- Tray that carries a golf trolley's battery, drives and electronics and closes its underside; 2,000 a year.
- Datum: floor under the rear axle; x rearward, z up, mm.
- Battery 178 x 188 (x, y), 3 kg: centre x −315, underside z 71.
- Two motors, 75 across with foam, y ±75: axis through x −143, z 114.5, falling 12° rearward. Clamp screws: x −152 and −134, 52 either side, z 112.
- Two steel brackets on 10 mm sleeves, bolted through 22 x 3 mm aluminium strips under the deck: x −23, 34, 96, y ±112. Each brings 79 N·m in pitch.
- Rear axles, 12 mm: x 0, z 125.
- Front axle, 10 mm: x −459, z 67; 180 N.
- Nose piece: x −478 and −426, y ±70, z 112.
- Shell: x −203, y ±34, z 185.5; two slanted screws at x 209, y ±91.
- Controller: x 160, y ±91, z 99.
- Stub guide, under z 90: x 66 and 182, y ±19.
- Tail bumper, under z 90: x 196, y ±70.
- Battery cover: a catch on each flank, x −319, snaps under the deck's edge. Battery strap, 25 wide: passes under the well's floor at x −315.
- Fuse holder: x −282, y 135, z 104. Two cable clips: x −100 and −20, y 15.5, z 104.
- Ground clearance 45; mud, rain.

One piece has to locate nearly everything, so it is a single injection moulding in PP-GF30, stiff and unharmed by water. A flat deck, 3 mm thick at z 90 to 93, takes the brackets. Their 79 N·m over 119 mm of bolt spacing pulls with about 660 N at an end bolt, and the holes are sized for the sleeves so that the clamp load stays off the plastic. The strips under the deck spread the pull, since a bolt's 10.5 mm head barely covers its 10 mm hole. A wall up to z 124 stiffens the deck's edge.

Below the deck hangs a sump with the battery well. Its floor follows the tilted motors and stays at z 51 or higher. Pairs of ribs, cut to the cans' curve, form the motor saddles.

The tall posts for shell and nose piece are hollow, cored from below, which keeps their walls near 3 mm and avoids sinks. Two slides form the front axle's holes. The tail screws stand at a slant, so their holes are drilled. Eight 6 mm drains and two windows let water and mud out. Four of the drains, at x −158 and −143, y ±75, lie before and between the saddle ribs, which cross the sump from wall to wall up to z 92.5, while the motors' foam plugs their curves. Without these four, about 25 mm of water would stand there, with the motors' undersides in it. The floor falls 0.18 mm per mm toward the tail, and at most 4.5 mm of it lies between a drain and the rib behind, so no more than 0.8 mm of water stays.

The model, in CadQuery:

```python
"""Chassis. The tail screws stand at a slant, so their holes are drilled."""

import math
import cadquery as cq


def polar(r, angle, about=(0, 0)):
    return about[0] + r * math.cos(math.radians(angle)), about[1] + r * math.sin(math.radians(angle))


def tan(angle):
    return math.tan(math.radians(angle))


DRAFT = 0.6  # on ribs and bosses
WALL_DRAFT = 1.5
PRESS = 0.02  # the moulded holes for the brackets' sleeves are four times this under size
BIG = 900  # reaches past any piece
PILOT = {2.9: 2.2, 3.5: 2.9, 4.2: 3.4, 4.8: 3.95}  # holes that thread-forming screws cut into
CLEAR = {2.9: 3.2, 3.5: 3.9, 4: 4.5, 4.2: 4.6, 4.8: 5.3, 5: 5.5, 6: 6.6}
SIDES = (-1, 1)  # left, right
AXLE_Z = 125
FRONT_X = -459
FRONT_Z = 67
SKIN = [
    (-445, 150, 42, 150, 58, 152, 74, 145, 84, 125, 92),
    (-420, 175, 52, 176, 78, 181, 102, 168, 114, 138, 123),
    (-392, 186, 58, 186, 92, 194, 128, 170, 141, 138, 149),
    (-365, 188, 62, 188, 98, 200, 149, 170, 152, 138, 158),
    (-315, 188, 64, 188, 104, 205, 158, 172, 160, 138, 166),
    (-265, 188, 72, 188, 116, 208, 166, 176, 168, 138, 175),
    (-210, 188, 96, 188, 142, 215, 186, 192, 191, 145, 198),
    (-160, 188, 122, 188, 168, 230, 214, 210, 220, 165, 229),
    (-110, 188, 140, 188, 192, 250, 247, 236, 253, 190, 263),
    (-55, 188, 152, 188, 208, 269, 278, 265, 283, 220, 295),
    (0, 188, 156, 188, 212, 276, 287, 276, 292, 228, 305),
    (50, 188, 152, 188, 206, 268, 279, 264, 285, 218, 298),
    (100, 188, 134, 188, 180, 236, 241, 228, 250, 190, 262),
    (140, 188, 104, 188, 146, 199, 192, 186, 201, 152, 211),
    (175, 170, 80, 170, 118, 172, 154, 158, 163, 128, 170),
    (205, 145, 66, 145, 102, 146, 133, 138, 142, 112, 147),
    (240, 98, 56, 98, 92, 99, 120, 95, 127, 78, 131),
]
SKIN_FOOT, SKIN_WALL, VALLEY = 50, 2.5, 188
COVER_SPAN, SHELL_SPAN = (-445, -195), (-285, 240)  # each piece's share of the rows
SHELL_SCREWS, TAIL_SCREW, TAIL_PILOT = [(-203, s * 34) for s in SIDES], (209, 91), 12
CATCH_AT, CATCH_TILT = (-319, 98), -8  # the oval catch on the cover's flank
CATCH_PITCH = 71
NIB_DROP, NIB_REACH, NIB_D, NIB_GRIP = 13, 7, 4, 1.8  # the catch's nib under the cover's edge
DECK, DECK_TOP, RIM, CHASSIS_WALL = 90, 93, AXLE_Z, 3
WING_END = 250
DECK_PLAN = [(-500, 112, 16), (-386, 112, 14), (-362, 139, 14), (-262, 154, 30), (-200, 137, 30), (-48, 137, 8), (-44, WING_END, 10),
             (44, WING_END, 10), (48, 128, 8), (110, 128, 10), (124, 106, 10), (213, 106, 16)]
SUMP_PLAN = [(-493, 106, 10), (-216, 106, 8), (-206, 123.5, 8), (-41, 123.5, 6), (-35, 96.5, 4), (52, 96.5, 10), (52, 26, 10), (-172, 26, 10)]
BELLY = [(-510, 115), (-473, 55, 16), (-441, 55, 20), (-412, 68, 30), (-168, 68, 200), (-72, 51, 100), (20, 51, 40), (70, 75)]  # side view
WELL = (-406, -224, 101)
WELL_FLOOR = 71
CARRIER_SCREWS = [(x, s * 70) for x in (-478, -426) for s in SIDES]
CARRIER_SEAT = 112
WING_WINDOW = (-32, 32, 140, 236)  # lets mud and water out
FRONT_AXLE_D = 10
CHEEK_BOLTS = [(x, 112) for x in (-23, 34, 96)]
DECK_SLEEVE = (6.4, 10)
GUIDE_SCREWS = [(x, s * 19) for x in (66, 182) for s in SIDES]
BOX_X = 160
BOX_SEAT = 99
BOX_SCREWS, BOX_RESTS = [(BOX_X, s * 91) for s in SIDES], [(BOX_X - 60, s * 60) for s in SIDES]
FUSE_AT = (-282, 120)
FUSE_TAB = (15, 11, 2.5)
BUMPER_SCREWS = [(196, s * 70) for s in SIDES]
LOOM_CLIPS, LOOM_SEAT, STRAP = (-100, -20), 104, (25, 1.5)  # x of the loom's clips; the battery strap's width and thickness
DRAINS = [(-459, 0), (-250, 0), (-20, -45), (-20, 45), *[(x, s * 75) for x in (-158, -143) for s in SIDES]]  # the last four lie before and between the motor saddles
BATTERY = (178, 188, 85)
DRIVE_Y, DRIVE_TILT = 75, 12
CENTRES = 40
AXLE_D = 12
FLANGE_X = -56
GASKET = 0.4
MOTOR_D = 72
MOTOR_LENGTH = 125
BRACE_X = (-152, -134)
BRACE_Z = 112
BRACE_HALF = 52
TAPE_SQUEEZED = 1.4
BATTERY_X = (WELL[0] + WELL[1]) / 2
P_CLIP = (15, 12, 1.4, 15.5, 21.5)  # loop, width, thickness; from the loop's middle to the screw and to the legs' end


def outline(corners, z=0):
    """A wire at height z through corners (x, y) or (x, y, radius)."""
    turns = []
    for before, here, after in zip(corners[-1:] + corners[:-1], corners, corners[1:] + corners[:1]):
        p = cq.Vector(here[0], here[1], z)
        if len(here) < 3 or not here[2]:
            turns.append((p,))
            continue
        a, b = ((cq.Vector(q[0], q[1], z) - p).normalized() for q in (before, after))
        half = math.acos(a.dot(b)) / 2
        reach = here[2] / math.tan(half)
        turns.append((p + a * reach, p + (a + b).normalized() * (here[2] / math.sin(half) - here[2]), p + b * reach))
    edges = []
    for turn, following in zip(turns, turns[1:] + turns[:1]):
        if len(turn) > 1:
            edges.append(cq.Edge.makeThreePointArc(*turn))
        if (following[0] - turn[-1]).Length > 1e-6:
            edges.append(cq.Edge.makeLine(turn[-1], following[0]))
    return cq.Wire.assembleEdges(edges)


def inset(corners, by):
    """The same corners with every side moved inward; radii follow."""
    sense = math.copysign(1, sum(a[0] * b[1] - a[1] * b[0] for a, b in zip(corners, corners[1:] + corners[:1])))
    out = []
    for before, here, after in zip(corners[-1:] + corners[:-1], corners, corners[1:] + corners[:1]):
        p = cq.Vector(here[0], here[1], 0)
        a = (p - cq.Vector(before[0], before[1], 0)).normalized()
        b = (cq.Vector(after[0], after[1], 0) - p).normalized()
        q = p + cq.Vector(-a.y - b.y, a.x + b.x, 0) * (sense * by / (1 + a.dot(b)))
        radius = max(here[2] - by * math.copysign(1, sense * a.cross(b).z), 0.3) if len(here) > 2 and here[2] else 0
        out.append((q.x, q.y, radius))
    return out


def both_sides(half):
    """Corners on the +y side, and their mirror images."""
    return half + [(p[0], -p[1], *p[2:]) for p in half[::-1] if p[1]]


def rectangle(x0, x1, y0, y1, r=0):
    return [(x0, y0, r), (x1, y0, r), (x1, y1, r), (x0, y1, r)]


def prism(corners, z0, z1, draft=0):
    """An outline that has its sizes at z0 and narrows toward z1 (or widens, if the draft is negative)."""
    near = outline(corners, z0)
    if not draft:
        return cq.Solid.extrudeLinear(cq.Face.makeFromWires(near), cq.Vector(0, 0, z1 - z0))
    return cq.Solid.makeLoft([near, outline(inset(corners, abs(z1 - z0) * tan(draft)), z1)], True)


def across(corners):
    """A side view, corners (x, z), drawn through the whole width."""
    return prism(corners, -BIG / 2, BIG / 2).rotate(cq.Vector(0, 0, 0), cq.Vector(1, 0, 0), 90)


def block(x0, x1, y0, y1, z0, z1, r=0, draft=0):
    return prism(rectangle(x0, x1, y0, y1, r), z0, z1, draft)


def rib(x0, x1, y0, y1, tip, root, r=0):
    """A wall with its sizes at the tip, growing toward its root."""
    return block(x0, x1, y0, y1, tip, root, r, -DRAFT)


def peg(x, y, z0, z1, d, draft=0):
    """A round of diameter d at z0 that narrows toward z1."""
    base, way, height = cq.Vector(x, y, z0), cq.Vector(0, 0, z1 - z0), abs(z1 - z0)
    if draft:
        return cq.Solid.makeCone(d / 2, d / 2 - height * tan(draft), height, base, way)
    return cq.Solid.makeCylinder(d / 2, height, base, way)


def cored(x, y, mouth, end, d):
    """A deep hole, tapered for its core pin."""
    return peg(x, y, mouth, end, d + 0.15, DRAFT)


def boss(x, y, tip, root, d, bore=0):
    """A screw boss, cored for its whole length."""
    post = peg(x, y, tip, root, d, -DRAFT)
    return post.cut(cored(x, y, tip, root, bore)) if bore else post


def rod(a, b, d):
    way = cq.Vector(*b) - cq.Vector(*a)
    return cq.Solid.makeCylinder(d / 2, way.Length, cq.Vector(*a), way)


def pair(shape):
    """A feature and its mirror image across y = 0."""
    return [shape, shape.mirror("XZ")]


def solids(*shapes):
    """All the solids of some shapes, on one stack."""
    return cq.Workplane("XY").newObject([solid for shape in shapes for solid in shape.Solids()])


def through(rows, places):
    """Rows at the given places (first column), on smooth curves that pass through the given rows and never overshoot them."""
    rates = [[(v - u) / (b[0] - a[0]) for u, v in zip(a, b)] for a, b in zip(rows, rows[1:])]
    slopes = [rates[0], *([2 * p * q / (p + q) if p * q > 0 else 0 for p, q in zip(a, b)] for a, b in zip(rates, rates[1:])), rates[-1]]
    out = []
    for x in places:
        k = max([0] + [i for i in range(len(rows) - 1) if rows[i][0] <= x])
        h = rows[k + 1][0] - rows[k][0]
        t = (x - rows[k][0]) / h
        out.append([(1 + 2 * t) * (1 - t) ** 2 * a + t * (1 - t) ** 2 * h * p + t * t * (3 - 2 * t) * b + t * t * (t - 1) * h * q
                    for a, b, p, q in zip(rows[k], rows[k + 1], slopes[k], slopes[k + 1])])
    return out


def stations(rows, step, span):
    x0, x1 = span
    count = round((x1 - x0) / step)
    return through(rows, [x0 + (x1 - x0) * k / count for k in range(count + 1)])


def curve(points):
    return cq.Edge.makeSpline(list(points), parameters=[float(k) for k in range(len(points))])


def sunk(grid, wall):
    """A net of points, moved square to its surface by wall. Its four edges keep to their planes."""
    if not wall:
        return grid
    sections, lines = [curve(line) for line in grid], [curve(line) for line in zip(*grid)]
    out = []
    for i, line in enumerate(grid):
        out.append([])
        for j, p in enumerate(line):
            normal = sections[i].tangentAt(float(j), mode="parameter").cross(lines[j].tangentAt(float(i), mode="parameter")).normalized()
            way = cq.Vector(normal.x * (0 < i < len(grid) - 1 and 0 < j < len(line) - 1), normal.y, normal.z * (0 < j < len(line) - 1))
            out[-1].append(p + way * (wall / way.dot(normal)))
    return out


def arch(row, foot):
    """Points on one section of a hood: a smooth curve inside the row's corners, from the left foot over the crown to the right."""
    x, crown, y1, z1, y2, z2, y3, z3, y4, z4, y5 = row
    half = [(y1 * 0.6, crown), (y1, z1), (y2, z2), (y3, z3), (y4, z4), (y5, foot)]
    poles = [cq.Vector(x, -y, z) for y, z in half[::-1]] + [cq.Vector(x, 0, crown)] + [cq.Vector(x, y, z) for y, z in half]
    poles = [poles[0] * 2 - poles[1], *poles, poles[-1] * 2 - poles[-2]]
    spots = [(k, t) for k in range(len(poles) - 3) for t in (0, 0.5)] + [(len(poles) - 4, 1)]
    return [(poles[k] * (1 - t) ** 3 + poles[k + 1] * (3 * t**3 - 6 * t * t + 4) + poles[k + 2] * (3 * t * (1 + t - t * t) + 1) + poles[k + 3] * t**3) * (1 / 6)
            for k, t in spots]


def hood(rows, foot, span, wall=0, step=14):
    """A solid along x, flat at z = foot. Rows: x, crown height, four corners (y, z) outward, half width at the foot. With wall: the room inside."""
    lines = sunk([arch(row, foot) for row in stations(rows, step, span)], wall)
    return cq.Solid.makeLoft([cq.Wire.assembleEdges([curve(line), cq.Edge.makeLine(line[-1], line[0])]) for line in lines])


def skin_at(solid, start, way):
    """Where a line from start first meets a body, and the body's normal there."""
    origin = cq.Vector(*start)
    within = cq.Edge.makeLine(origin, origin + cq.Vector(*way) * (2 * BIG)).intersect(solid)
    point = min((v.Center() for v in within.Vertices()), key=lambda p: (p - origin).Length)
    return point, solid.facesIntersectedByLine(start, way)[0].normalAt(point)


def skin(span, wall=0):
    return hood(SKIN, SKIN_FOOT, span, wall)


def tail_screws():
    """Two places square to the tail's slope."""
    (x, y), shell = TAIL_SCREW, skin(SHELL_SPAN)
    hits = [skin_at(shell, (x, s * y, BIG), (0, 0, -1)) for s in SIDES]
    return [cq.Location(cq.Plane(point, normal=normal)) for point, normal in hits]


def catch_seat():
    """The plane of the right oval catch, through the two spots where its screws pierce the cover's flank."""
    cover = skin(COVER_SPAN)
    spots = [polar(k * CATCH_PITCH / 2, CATCH_TILT, CATCH_AT) for k in (1, -1)]
    (a, normal), (b, _) = [skin_at(cover, (x, BIG, z), (0, -1, 0)) for x, z in spots]
    along = (b - a).normalized()
    return cq.Plane((a + b) * 0.5, xDir=along, normal=normal - along * normal.dot(along))


def sump(wall=0):
    """The sump under the deck, or with wall the room in it."""
    plan = inset(both_sides(SUMP_PLAN), wall + (DECK_TOP + 1 - DECK) * -tan(WALL_DRAFT))
    side = inset(BELLY + [(BELLY[-1][0], 200), (BELLY[0][0], 200)], wall)
    return prism(plan, DECK_TOP + 1 if wall else DECK_TOP - 1, 40, WALL_DRAFT).intersect(across(side))


def towers(tail, wall=0):
    """Hollow posts that are cored from below, or with wall the cores."""
    top, low, (tail_x, tail_y) = VALLEY - SKIN_WALL - wall, 40, TAIL_SCREW
    posts = [prism(inset(rectangle(x - 18, x + 9.5, y - 9.5, y + 9.5, 9), wall), top, low, -DRAFT) for x, y in SHELL_SCREWS]
    posts += [peg(x, y, CARRIER_SEAT - wall, low, 19 - 2 * wall, -DRAFT) for x, y in CARRIER_SCREWS]
    if wall:
        roof = block(-BIG, BIG, -BIG, BIG, -SKIN_WALL - 2 * wall, -BIG).moved(tail)
    else:
        roof = skin(SHELL_SPAN, SKIN_WALL + 0.1)
    post = prism(inset(rectangle(tail_x - 17, tail_x + 2, tail_y - 6.5, tail_y + 6.5, 4.5), wall), 160, low, -DRAFT)
    return posts + pair(post.intersect(roof))


def chassis_pins():
    """Holes for thread-forming screws, cored from above."""
    return [*[cored(x, y, VALLEY - SKIN_WALL, VALLEY - 18, PILOT[4.2]) for x, y in SHELL_SCREWS], *[cored(x, y, LOOM_SEAT, DECK, PILOT[4.8]) for x, y in GUIDE_SCREWS],
            *[cored(x, y, BOX_SEAT, DECK, PILOT[4.2]) for x, y in BOX_SCREWS]]


def chassis_room():
    """All that lies above the middle of the chassis's floor."""
    return block(-BIG, BIG, -BIG, BIG, DECK, BIG).fuse(sump(CHASSIS_WALL / 2))


def motor_room():
    """The right motor with its tape, tilted about the rear axle."""
    return (
        cq.Workplane("YZ", origin=(FLANGE_X - GASKET, DRIVE_Y, AXLE_Z - CENTRES))
        .circle(MOTOR_D / 2 + TAPE_SQUEEZED)
        .extrude(-MOTOR_LENGTH)
        .rotate((0, 0, AXLE_Z), (0, 1, AXLE_Z), DRIVE_TILT)
        .val()
    )


def chassis_moulding(tail):
    plan, x0, x1, half = both_sides(DECK_PLAN), *WELL
    rim = prism(inset(plan, 0.2), DECK_TOP, RIM - 1, DRAFT).cut(prism(inset(plan, 3.5), DECK_TOP, RIM, -DRAFT))
    chassis = (
        solids(prism(plan, DECK, DECK_TOP))
        .union(solids(rim))
        .cut(solids(across([(-520, 107), (-404, 107), (-394, RIM + 5), (-520, RIM + 5)])))  # low under the carrier
        .union(solids(sump()))
        .cut(solids(sump(CHASSIS_WALL)))
    )

    inside = towers(tail)
    inside += [rib(x0 - 3, x0 - 0.6, -half - 3, half + 3, DECK_TOP - 0.5, 50), rib(x1 + 0.6, x1 + 3, -half - 3, half + 3, DECK_TOP - 0.5, 50)]  # the battery well's ends
    for x in BRACE_X:  # motor saddles, and bosses for the braces
        inside += pair(rib(x - 1.2, x + 1.2, 28, 121.5, DECK_TOP - 0.5, 50).cut(motor_room()))
    inside += [boss(x, s * DRIVE_Y + k * BRACE_HALF, BRACE_Z, DECK + 1, 8.6, PILOT[4.2]) for x in BRACE_X for s in SIDES for k in SIDES]
    inside += [boss(x, y, BOX_SEAT if x > BOX_X else LOOM_SEAT - 1, DECK + 1, 9) for x, y in GUIDE_SCREWS] + [boss(x, y, BOX_SEAT, DECK + 1, 9) for x, y in BOX_SCREWS]
    inside += [rib(x - 1.2, x + 1.2, y - 8, y + 8, BOX_SEAT, DECK + 1) for x, y in BOX_RESTS]
    inside += [boss(FUSE_AT[0], FUSE_AT[1] + FUSE_TAB[0], DECK_TOP + FUSE_TAB[1], DECK + 1, 9, PILOT[4.2])]
    inside += [boss(x, P_CLIP[3], LOOM_SEAT, DECK + 1, 9.6, PILOT[4.8]) for x in LOOM_CLIPS]
    room = chassis_room()
    chassis = chassis.union(solids(*[feature.intersect(room) for feature in inside]))

    x, y, z = catch_seat().toWorldCoords((0, -NIB_DROP, -NIB_REACH)).toTuple()  # a tongue with a lip for each catch
    tongue = block(x - 5, x + 5, 143, y + NIB_GRIP, DECK, DECK_TOP)
    lip = rib(x - 4.9, x + 4.9, y + NIB_GRIP - 2.6, y + NIB_GRIP - 0.05, z + NIB_D / 2 + 0.05, DECK)
    tip = y + NIB_GRIP - 0.1  # a ramp leads the nib over the tongue
    ramp = (
        cq.Workplane("YZ", origin=(x - 4, 0, 0))
        .polyline([(tip, DECK_TOP), (tip - 3, DECK_TOP + 6), (tip - 4, DECK_TOP + 6), (tip - 4.2, DECK_TOP)])
        .close()
        .extrude(8)
        .intersect(solids(rib(x - 3.9, x + 3.9, 140, 170, DECK_TOP + 6, DECK_TOP)))
        .val()
    )
    return (
        chassis.union(solids(*pair(tongue), *pair(lip)))
        .union(solids(*pair(ramp)))
        .cut(solids(*towers(tail, CHASSIS_WALL)))
        .union(solids(*[boss(x, y, VALLEY - 17, VALLEY - SKIN_WALL - 1, 8) for x, y in SHELL_SCREWS]))
        .cut(solids(
            *chassis_pins(),
            *[peg(x, y, CARRIER_SEAT + 1, CARRIER_SEAT - 4, CLEAR[4.8]) for x, y in CARRIER_SCREWS],
            *[peg(x, s * y, DECK - 1, DECK_TOP + 1, DECK_SLEEVE[1] - 4 * PRESS) for x, y in CHEEK_BOLTS for s in SIDES],
            *pair(block(*WING_WINDOW, DECK - 1, DECK_TOP + 1, 12)),
            *[peg(x, y, DECK - 1, DECK_TOP + 1, CLEAR[4.2]) for x, y in BUMPER_SCREWS],
            *[peg(x, y, 40, WELL_FLOOR + 1, 6) for x, y in DRAINS],
            *pair(block(BATTERY_X - STRAP[0] / 2 - 1, BATTERY_X + STRAP[0] / 2 + 1, BATTERY[1] / 2 - 0.1, half, WELL_FLOOR + 1, 60, 0, -DRAFT)),
        ))
        .cut(solids(*pair(rod((0, WING_END - 5, AXLE_Z), (0, WING_END + 1, AXLE_Z), AXLE_D + 4))))
        .cut(solids(*pair(rod((FRONT_X, 95, FRONT_Z), (FRONT_X, 112, FRONT_Z), FRONT_AXLE_D + 0.2))))
    )


slanted = tail_screws()
chassis = chassis_moulding(slanted[-1]).cut(solids(*[peg(0, 0, 0, -TAIL_PILOT, PILOT[4.2]).moved(at) for at in slanted]))

result = chassis
```
